This piece seals the lid of an electrical box on a test-bed lander. Fuses are changed there, so the lid comes off now and then and the same seal goes back.

Requirements, measured from the centre of the box:

- Lower neighbour: a flat aluminium flange, 224 × 174 mm outside with 6 mm corners, open inside over 194 × 144 mm.
- Upper neighbour: a flat 3 mm aluminium lid of the same outline.
- Six M4 screws pull them together, at x = -106, 0 and 106, y = ±81. There are no stops between lid and flange.
- Keeps out fine abrasive mineral dust, indoors at 15 to 30 °C. No water jets, oil or pressure.
- One needed a year.

Both faces are flat and the screws pass through the rim, so a flat ring over the full flange is the simplest seal. It can't slip inwards, and it goes back in the same place each time the fuses are changed.

I choose soft closed-cell EPDM sponge sheet: there is no oil here, and it recovers after squeezing. At 2 mm thick it is to be pressed to 1.7 mm, 15 %, which takes up small unevenness in a welded flange. Solid EPDM would need about 0.6 MPa for that, 9 N per mm of ring, and the 3 mm lid would bow until almost no squeeze was left midway between the corner screws, 162 mm apart. The sponge needs about 0.02 MPa, 0.3 N/mm. Under that steady load a 50 mm strip of lid (I = 50 × 3³ / 12 = 112.5 mm⁴) would bow by 5 × 0.3 × 162⁴ / (384 × 70 000 × 112.5) = 0.34 mm. The load eases as the lid rises, so the bow ends at about 0.16 mm and 0.14 mm of squeeze is left, which is all the unevenness that the flange may have there. With no stops, the screws set that squeeze, so they are tightened evenly and not hard, until the sponge is 1.7 mm thick beside each screw. They then carry under 40 N each, so thread locker keeps them from working loose.

The ring is 15 mm wide, from 224 × 174 outside to 194 × 144 inside. The screw holes are 4.5 mm, with 3.75 mm of rubber left outside them and 6.75 mm on the box's side. Laser cutting makes a single ring straight from the sheet, with no die to pay for.

The model, in build123d:

```python
"""Box gasket."""

from build123d import *

CLEAR = {3: 3.4, 4: 4.5, 5: 5.5, 6: 6.6, 8: 9.0, 10: 11.0, 12: 12.2, 16: 17.0}  # clearance holes
BOX_W = 200
BOX_D = 150
BOX_WALL = 3
BOX_RIM = 12
GASKET_FREE = 2
DOWN = (Align.CENTER, Align.CENTER, Align.MAX)


def above(z):
    return Plane.XY.offset(z)


def drill(face, points, d, depth, point=False, lead=0.0):
    with Locations(face), Locations(*points):
        Cylinder(d / 2, depth, align=DOWN, mode=Mode.SUBTRACT)
        if point:
            with Locations((0, 0, -depth)):
                Cone(0, d / 2, 0.3 * d, align=DOWN, mode=Mode.SUBTRACT)
        if lead:
            Cone(d / 2, d / 2 + lead, lead, align=DOWN, mode=Mode.SUBTRACT)


def blank(w, h, t, corner=2, holes=(), d=0):
    """A flat rectangle, with holes of one size."""
    with BuildPart() as part:
        with BuildSketch():
            RectangleRounded(w, h, corner)
        extrude(amount=t)
        if holes:
            drill(above(t), holes, d, t)
    return part.part


BOX_SCREWS = [(x * (BOX_W + BOX_RIM) / 2, y * (BOX_D + BOX_RIM) / 2) for x in (1, 0, -1) for y in (1, -1)]
t = GASKET_FREE
hole = CLEAR[4]
window = True

with BuildPart() as part:
    add(blank(BOX_W + 2 * BOX_RIM, BOX_D + 2 * BOX_RIM, t, 6, BOX_SCREWS, hole))
    if window:
        with BuildSketch():
            RectangleRounded(BOX_W - 2 * BOX_WALL, BOX_D - 2 * BOX_WALL, 2)
        extrude(amount=t, mode=Mode.SUBTRACT)

result = part.part
```
